Two motor leads, up to 5 mm thick, must cross an air plenum without hanging in the fan's stream. They enter through a stainless bulkhead, 18 mm either side of the centre line and 8 mm above the level of the fan's deck. The deck's folded edge, 26 mm deep, begins 380 mm from the bulkhead. Each lead is tied to three self-adhesive mounts, 19 mm square, which need a flat surface level with the deck. A slotted plate lies 26 mm below that level and must stay removable. The leads weigh little, but the air is turbulent. 600 units are built a year, and fitters reach the leads from below.

This is a light shelf between two sheet walls, so it becomes a folded pan of 1 mm 304, which can be spot welded to both.

It is 380 mm long and fills the gap. The end flanges are 20 mm deep: enough for welds on the bulkhead and on the deck's 26 mm edge, and still 6 mm clear of the slotted plate. The long edges are folded down 15 mm, which keeps so thin a strip from fluttering.

The width follows from the mounts. Their outer edges lie 18 + 9.5 = 27.5 mm from the centre line, and a 64 mm pan is flat out to 30 mm. It stays narrow so that hands can pass on either side. There are no holes, as the mounts are glued.

CAD program (CadQuery, mm):

```python
"""Cable bridge. Carries the motor's leads from the bulkhead to the deck, in reach from below.

Its top lies on z = 0, level with the deck; x counts from the middle of the gap, y from the centre line.
"""

import cadquery as cq

THIN = 1
OUTLET_L = 1005
PLENUM_L = OUTLET_L + 20
DECK_W = 265
BRIDGE_L, BRIDGE_W = (PLENUM_L - DECK_W) / 2, 64


def channel(plane, span, height, length, t):
    """A sheet with a square bend and its leg down each side, span wide over the legs."""
    return (
        cq.Workplane(plane)
        .moveTo(-span / 2, -height)
        .lineTo(-span / 2, -2 * t)
        .tangentArcPoint((2 * t, 2 * t))
        .hLine(span - 4 * t)
        .tangentArcPoint((2 * t, -2 * t))
        .lineTo(span / 2, -height)
        .hLine(-t)
        .lineTo(span / 2 - t, -2 * t)
        .tangentArcPoint((-t, t))
        .hLine(-(span - 4 * t))
        .tangentArcPoint((-t, -t))
        .lineTo(-span / 2 + t, -height)
        .close()
        .extrude(length / 2, both=True)
    )


length = BRIDGE_L
width = BRIDGE_W
side = 15
end = 20
t = THIN

result = channel("YZ", width, side, length - 4 * t, t).union(
    channel("XZ", length, end, width - 4 * t, t)
)
```
